Between the two prongs of a robot's wrist hangs the body that tilts the tool and houses the last motor. Datum: the tilt axis at mid-width; x toward the tool, y left.

- Prongs: inner faces 87 mm apart; the gap closes at x = -100.
- Left: the tilt reducer's output, 56 mm across, face at y = 40, eight M4 on a 46 circle, whose heads must lie inside the body.
- Right: a bearing journal on y = -41.5, with a 28 spigot, four M4 on a 40 circle and a way through for two leads. Its flange covers 59 mm.
- Front: a gear case on x = 45, four M4 on a 92 circle, two 3 mm dowels.
- Inside: a motor 60 square, its corners rounded to 77 across, reaching 97 back from x = 45. It slides in from the front, with leads in a hood 35.5 off its axis on the right.
- Torque: 74 N m peak. Weight counts; 1,500 a year.

This is an open box round a motor, so it is a light A356 sand casting, milled at its seats.

The outside is 80 mm square and runs from x = -61 to 45. Round cheeks bring the width to 83, which leaves 2 mm to each prong. The room inside is 68 square and ends 3 mm behind the motor. Its corners have 18 mm radii, which leaves metal round the four front threads.

The lead hood needs more than the room's 34 mm. A channel 2.5 deep is milled on the right from the front edge to the journal's bore, so the leads slide in with the motor.

The left screws have to be driven from inside. Eight 8 mm holes therefore run on through the right cheek for the driver, and the journal's flange shuts them afterwards. A 30 mm opening in the left cheek lets both seats be bored in line.

CAD program (build123d, mm):

```python
"""Tilting body."""

import math
from functools import cache
from typing import NamedTuple
from build123d import *

DRAFT = 1.5
LEAD = 0.5  # lead-in chamfer of bores and spigots
PRESS = 0.02
VENT_STEP = 1
PITCH = {3: 0.5, 4: 0.7, 5: 0.8, 6: 1, 8: 1.25, 10: 1.5, 16: 2}
TAP_DRILL = {3: 2.5, 4: 3.3, 5: 4.2, 6: 5, 8: 6.8, 10: 8.5, 16: 14}
CLEARANCE = {3: 3.4, 4: 4.5, 5: 5.5, 6: 6.6, 8: 9, 10: 11, 16: 18}
COUNTERBORE = {3: 6.5, 4: 8, 5: 10, 6: 11, 8: 14, 10: 18, 16: 32}
UP = (Align.CENTER, Align.CENTER, Align.MIN)


def facing(way, x=0, y=0, z=0):
    """The plane through a point that looks along an axis of the link."""
    normal = {"+x": (1, 0, 0), "-x": (-1, 0, 0), "+y": (0, 1, 0), "-y": (0, -1, 0), "+z": (0, 0, 1), "-z": (0, 0, -1)}[way]
    return Plane((x, y, z), x_dir=(0, 1, 0) if "x" in way else (1, 0, 0), z_dir=normal)


def polar(radius, angle):
    return radius * math.cos(math.radians(angle)), radius * math.sin(math.radians(angle))


def ring(diameter, count, start=0):
    return tuple(polar(diameter / 2, start + 360 * k / count) for k in range(count))


class Screws(NamedTuple):
    """A pattern of screws. Its face is the joint face, and looks toward the heads."""
    face: Plane
    spots: tuple
    size: int
    length: float
    grip: float

    @property
    def thread(self):
        return math.ceil(self.length - self.grip + 1.5 * PITCH[self.size])

    @property
    def drilled(self):
        return math.ceil(self.thread + 2.5 * PITCH[self.size])

    def seen_from(self, plane):
        return self._replace(face=Plane(plane.location.inverse() * self.face.location))

    def placed(self, plane):
        return self._replace(face=Plane(plane.location * self.face.location))

    def feet(self):
        return [self.face.location * Pos(x, y) for x, y in self.spots]

    def seats(self):
        return [foot * Pos(0, 0, self.grip) for foot in self.feet()]


class Dowel(NamedTuple):
    """A pin that stands half in each of two pieces: pressed in under its face, sliding above."""
    face: Plane
    spots: tuple
    size: int
    length: int

    seen_from, placed, feet = Screws.seen_from, Screws.placed, Screws.feet

    @property
    def depth(self):
        return self.length / 2 + 1

    @property
    def vent(self):
        return self.size - VENT_STEP

    def seats(self):
        return [foot * Pos(0, 0, -self.length / 2) for foot in self.feet()]


class StrainWave(NamedTuple):
    name: str
    ratio: int
    outer: float
    flange: float
    body: float
    depth: float
    rise: float
    output: float
    spline: float  # diameter of the flexible spline
    hub: float  # of the input
    roller: float  # of the output's crossed roller bearing
    grams: int

    @property
    def nose(self):
        return self.rise - NOSE_BACK

    @property
    def lip(self):
        """Shaft, outside and width of the oil seal on the output."""
        return self.output, self.output + 5, 3

    @property
    def row(self):
        return self.nose - self.lip[2] - 0.5 - 0.75 * self.roller

    @property
    def floor(self):
        """Where the output ends and its cup begins."""
        return self.row - 0.75 * self.roller - 0.5


J5_GEAR = StrainWave("strain wave reducer, flat unit 20 with keyed input shaft, sealed and greased for life, 80 to 1, 34 N m", 80, 88, 6, 70, 3, 17, 56, 51, 16, 3, 620)
NOSE_BACK = 3  # the output stands this far out of the housing
FORK_HALF = 57
TILT_BACK, TILT_SIZE, TILT_CORNER, TILT_WALL, TILT_ROOM, ROOM_CORNER, CHEEK_D, CHEEK_Y = -61, 80, 12, 6, 68, 18, 68, 41.5
NOSE_FLANGE = 9
J5_OUTPUT = facing("-y", y=FORK_HALF - J5_GEAR.rise)
TILT_SCREWS = Screws(J5_OUTPUT, ring(46, 8, 22.5), 4, 10, 4)
TRUNNION = facing("-y", y=-CHEEK_Y)
BORING_WAY = 30  # in the driven cheek, so that both seats are bored in line
TRUNNION_SPIGOT = (28, 3)
TRUNNION_L = 13.5
TRUNNION_SCREWS = Screws(TRUNNION, ring(40, 4, 45), 4, 20, TRUNNION_L)
LEAD_CHANNEL = (20, 2.5, 4.5, 8)
J6_MOTOR = facing("+x", 45)
NOSE_SCREWS = Screws(J6_MOTOR, ring(92, 4, 45), 4, 16, NOSE_FLANGE)
NOSE_DOWELS = Dowel(J6_MOTOR, ((24, 35.5), (-24, -35.5)), 3, 8)


def rod(plane, diameter, start, end, mode=Mode.ADD):
    """A cylinder on the plane's axis."""
    with Locations(plane.offset(min(start, end)).location):
        Cylinder(diameter / 2, abs(end - start), align=UP, mode=mode)


def turned(points, plane=Plane.XY, mode=Mode.ADD, arc=360):
    """A profile of (radius, height), revolved about the plane's axis."""
    with BuildSketch(Plane(plane.origin, x_dir=plane.x_dir, z_dir=-plane.y_dir)) as profile:
        Polygon(*points, align=None)
    revolve(profile.sketch, Axis(plane.origin, plane.z_dir), arc, mode=mode)


def bore(plane, diameter, depth):
    """A bore under the plane, with its lead-in."""
    turned([(0, 0), (diameter / 2 + LEAD, 0), (diameter / 2, -LEAD), (diameter / 2, -depth), (0, -depth)], plane, Mode.SUBTRACT)


def drill(places, diameter, start, end):
    with Locations(*[place * Pos(0, 0, min(start, end)) for place in places]):
        Cylinder(diameter / 2, abs(end - start), align=UP, mode=Mode.SUBTRACT)


def tap(screws, through=None):
    """The tapped holes under the joint face: blind, or through a wall of that thickness."""
    drill(screws.feet(), screws.size, 1, -(through or screws.thread))
    if not through:
        drill(screws.feet(), TAP_DRILL[screws.size], 0, -screws.drilled)


def clear(screws, sink=0):
    """The clearance holes over the joint face, with counterbores of that depth."""
    drill(screws.feet(), CLEARANCE[screws.size], -1, screws.grip + 1)
    if sink:
        drill(screws.seats(), COUNTERBORE[screws.size], 0, sink)


def pin(dowel, side, depth=None):
    """The dowel's reamed holes: side -1 is the press fit, side 1 the sliding fit."""
    drill(dowel.feet(), dowel.size + side * PRESS, -side, side * (depth or dowel.depth))


def round_shape(diameter, x=0, y=0):
    with BuildSketch() as shape, Locations((x, y)):
        Circle(diameter / 2)
    return shape.face()


def oblong(width, height, radius, x=0, y=0):
    with BuildSketch() as shape, Locations((x, y)):
        RectangleRounded(width, height, radius)
    return shape.face()


def slab(shape, plane, start, end, mode=Mode.ADD):
    """The shape, laid on the plane and extruded square."""
    extrude(plane.offset(start) * shape, end - start, dir=plane.z_dir, mode=mode)


def drafted(shape, plane, height, edge=0, draft=DRAFT):
    """The shape, laid on the plane and drawn up with draft, or down if the height is negative; its far edge is rounded."""
    with BuildPart() as lump:
        extrude(shape, abs(height), taper=draft)
        if edge:
            fillet(lump.faces().sort_by(Axis.Z)[-1].edges(), edge)
    return plane * (lump.part if height > 0 else lump.part.mirror(Plane.XY))


SIDE = Plane.XZ  # side view of a link; it looks to the right
ALONG = Plane((0, 0, 0), x_dir=(0, 1, 0), z_dir=(1, 0, 0))


@cache
def tilt_outside():
    side = oblong(200, TILT_SIZE, TILT_CORNER + 2, TILT_BACK + 100)
    with BuildPart() as body:
        add([drafted(side, SIDE, way * TILT_SIZE / 2, TILT_CORNER) for way in (1, -1)])
        split(bisect_by=J6_MOTOR, keep=Keep.BOTTOM)
        add([drafted(round_shape(CHEEK_D), SIDE.offset(way * 30), way * (CHEEK_Y - 30)) for way in (1, -1)])
    return body.part


@cache
def tilt_core():
    with BuildPart() as core:
        slab(oblong(TILT_ROOM, TILT_ROOM, ROOM_CORNER), ALONG, TILT_BACK + TILT_WALL, J6_MOTOR.origin.X)
        fillet(core.faces().sort_by(Axis.X)[0].edges(), 3)
    return core.part


def lead_channel():
    width, depth, corner, _ = LEAD_CHANNEL
    return oblong(width, width, corner, width / 2 - TILT_ROOM / 2 - depth)


@cache
def make_tilting_body():
    with BuildPart() as body:
        add(tilt_outside())
        add(tilt_core(), mode=Mode.SUBTRACT)
        slab(lead_channel(), ALONG, LEAD_CHANNEL[3], J6_MOTOR.origin.X, Mode.SUBTRACT)
        tap(NOSE_SCREWS)
        pin(NOSE_DOWELS, -1)
        bore(facing("+y", y=CHEEK_Y), J5_GEAR.output, CHEEK_Y - J5_OUTPUT.origin.Y)
        clear(TILT_SCREWS, 2 * CHEEK_Y)  # the counterbores run on through the far wall, for the driver
        rod(J5_OUTPUT, BORING_WAY, 0, 10, Mode.SUBTRACT)
        bore(TRUNNION, TRUNNION_SPIGOT[0], 10)
        tap(TRUNNION_SCREWS, 10)
    return body.part


result = make_tilting_body()
```
